Spacers are wanted for the rounded corners of the cooling ducts in a foil-wound coil. They hold two packs of foil apart while air rises between them.

All radii are from the corner's centre. In the inner duct the walls lie at 34 and 46, in the outer duct at 51.5 and 63.5. Three spacers stand in each corner of each duct, 30° apart, over the coil's full 800 height. The first is 30° round from the long side, and the last stands where the short side begins. The next spacers on the straight sides stand 8 before the corner on the long side and 44.5 beyond it on the short side. The next pack, insulated foil 0.7 thick, is wound over them under tension and must bend round smoothly. In a short circuit it presses inward with up to 0.6 MPa. The coil is baked, then runs at class F temperatures.

One spacer must suit both ducts. With four corners, two ducts and three coils to a transformer, that is 21,600 a year.

A constant section, 800 long, in this quantity calls for a pultruded glass-fibre profile cut to length. It is stiff, insulates and stands the heat.

Both ducts are 12 clear, so one section 12 high fits both. It is a dogbone: heads 10 wide spread the load on the walls, and a 5 waist leaves room for air. In the outer duct, the worse case, the last spacer in each corner carries the most: half of the 33 arc on one side and half of the 44.5 straight on the other, 39 in all. At 0.6 MPa that is about 23 N per mm of height, or 4.7 MPa in the waist.

The outer head is crowned to a 15 radius. A flat head's edges would stand 0.27 proud of the 46 wall and crease the foil along two lines. A 40 crown would be tighter than both outer walls, 46 and 63.5, but on a true 46 arc the foil would clear the head's edges by only 0.04. Under tension it flattens between the spacers, and can leave a head at up to 19°, where a 40 crown's edge slopes only 7° and would still crease the foil. The 15 crown slopes 19.5° at the edges, so the foil leaves it just inside them, and they are still 0.8 thick. The inner head stays flat.

CAD program (build123d, mm):

```python
"""Corner stick."""

from build123d import *

COIL_H = 800
DUCT = 13
BARRIER_T = 0.5
DUCT_CLEAR = DUCT - 2 * BARRIER_T
STICK_W = 10
STICK_WAIST = 5
STICK_CROWN = 15


def dogbone():
    with BuildSketch() as section:
        Rectangle(STICK_W, DUCT_CLEAR)
        with GridLocations(STICK_W + STICK_WAIST, 0, 2, 1):
            Circle(STICK_W / 2, mode=Mode.SUBTRACT)
    return section.sketch


with BuildPart() as stick:
    with BuildSketch():
        add(dogbone())
        with Locations((0, DUCT_CLEAR / 2 - STICK_CROWN)):
            Circle(STICK_CROWN, mode=Mode.INTERSECT)
    extrude(amount=COIL_H)

result = stick.part
```
